- A car-body panel rests on this piece, round a locating pin, while a claw presses it down.
- Datum: underside of the pin's flange, and the pin's axis.
- Pin: 24.5 mm in diameter, above a flange 34.5 mm across and 2.5 mm thick. This piece must also hold the pin down.
- A 2.5 mm dowel, 16.5 mm from the axis, stands up 2 mm in a notch of the flange.
- Panel plane: 16.5 mm above the datum.
- Claw: 8 mm wide, reaching 16 mm from the axis, up to 1.4 kN. Without a panel it lands directly on this piece.
- Fixing points: four M5 at ±14.4 and ±17 mm, heads 9.5 mm across.
- A sheet cover leaves an opening of 40 × 45 mm.
- Spatter; 1,000 a year.

The claw sometimes strikes bare metal, so the seat is milled from 16MnCr5, case-hardened and ground on its working faces, with a nickel finish.

- A 33 mm boss carries the panel. With its edge broken by 0.3 mm it is flat to a radius of 16.2 mm, so it backs the claw's middle line out to the tip.
- The boss can't be much wider: the screw heads begin 17.5 mm from the axis, and the boss's root radius ends at 17.3 mm.
- The base is 39 × 44 mm and 6 mm thick, which fits the cover's opening.
- A 36 mm recess takes the pin's flange and clears the dowel, which reaches 17.75 mm from the axis.
- The recess is 2.45 mm deep for a 2.5 mm flange. The four screws therefore press on the flange first and clamp the pin without parts of its own.
- The bore is 24.55 mm, so the seat slips over the pin.

The model, in CadQuery:

```python
"""Seat. z counts from the underside of the pin's flange."""

import cadquery as cq

LEAD_IN = 0.5
HOLE_BREAK = 0.3
PIN_D = 24.5
PIN_FLANGE_T = 2.5
SEAT_D, SEAT_H, SEAT_PLAY = 33, 16.5, 0.05
SEAT_L, SEAT_W, SEAT_T, SEAT_R = 39, 44, 6, 3
SEAT_SCREW, SEAT_HOLE = (14.4, 17), 5.5
RECESS_D, RECESS_R = 36, 0.76
NIP = 0.05  # the recess is so much shallower than the flange, so the seat's screws clamp the pin

seat = (
    cq.Workplane("XY", origin=(0, 0, NIP))
    .rect(SEAT_L, SEAT_W)
    .extrude(SEAT_T - NIP)
    .edges("|Z")
    .fillet(SEAT_R)
    .faces(">Z")
    .workplane(origin=(0, 0, SEAT_T))
    .circle(SEAT_D / 2)
    .extrude(SEAT_H - SEAT_T)
    .edges(cq.selectors.NearestToPointSelector((0, 0, SEAT_T)))
    .fillet(RECESS_R)
    .faces(">Z")
    .edges()
    .chamfer(HOLE_BREAK)
)

recess = (
    cq.Workplane("XY")
    .circle(RECESS_D / 2)
    .extrude(PIN_FLANGE_T)
    .faces(">Z")
    .edges()
    .fillet(RECESS_R)
)

bore_r = (PIN_D + SEAT_PLAY) / 2
bore = (
    cq.Workplane("XZ")
    .polyline([
        (0, PIN_FLANGE_T),
        (bore_r + LEAD_IN, PIN_FLANGE_T),
        (bore_r, PIN_FLANGE_T + LEAD_IN),
        (bore_r, PIN_FLANGE_T + SEAT_H),
        (0, PIN_FLANGE_T + SEAT_H),
    ])
    .close()
    .revolve(360, (0, 0, 0), (0, 1, 0))
)

screw_x, screw_y = SEAT_SCREW
screw_holes = (
    cq.Workplane("XY")
    .rarray(2 * screw_x, 2 * screw_y, 2, 2)
    .circle(SEAT_HOLE / 2)
    .extrude(SEAT_H)
)

result = seat.cut(recess).cut(bore).cut(screw_holes)
```
